- One of four feet on which a toy quadcopter lands, on tables and wooden floors that it mustn't scratch.
- It mounts in the floor of a vertical motor tube. That floor's underside is 4.6 mm above the ground, it is 1.4 thick and has a 2.0 hole.
- On one side of the hole the plastic is solid only to a radius of 1.7; motor leads pass outside that.
- The motor's end is at 7.0 above the ground, and nothing may press on it.
- Load: a hand's 30 N on the craft, shared by four feet, so 7.5 N each.
- Needed: 400,000 a year, fitted by hand from below without tools or glue.

A soft foot can hold itself, so I mould it in TPE as one piece with its own snap. The barb is 2.8 mm across and catches 0.4 all round above the 2.0 hole. Its tip narrows to 1.6, so that it finds the hole and squeezes through. It ends at 6.9, just short of the motor.

The load goes through a flat shoulder, 3.3 mm across, which stays on the solid plastic. Its ring of 5.4 mm² takes 7.5 N at 1.4 MPa. The ground end is a half ball of 1.65 mm radius, which has no edge to catch when the craft slides in.

In a mould that opens along the axis and parts at the shoulder, the barb would be an undercut. Parted through the axis instead, the foot draws freely from two plain halves.

The model, in build123d:

```python
"""Foot. Its shoulder bears under the tube's floor, and its barb snaps over it."""

from build123d import *

TUBE_Z = 4.6
TUBE_FLOOR = 1.4
FOOT_D = 3.3
FOOT_NECK_D, FOOT_BARB_D, FOOT_BARB_H = 2.0, 2.8, 0.9

r, neck, barb_z = FOOT_D / 2, FOOT_NECK_D / 2, TUBE_Z + TUBE_FLOOR
with BuildPart() as foot:
    with BuildSketch(Plane.XZ):
        with BuildLine():
            RadiusArc((0, 0), (r, r), -r)
            Polyline((r, r), (r, TUBE_Z), (neck, TUBE_Z), (neck, barb_z), (FOOT_BARB_D / 2, barb_z), (FOOT_BARB_D / 2, barb_z + 0.2),
                     (neck - 0.2, barb_z + FOOT_BARB_H), (0, barb_z + FOOT_BARB_H), (0, 0))
        make_face()
    revolve(axis=Axis.Z)

result = foot.part
```
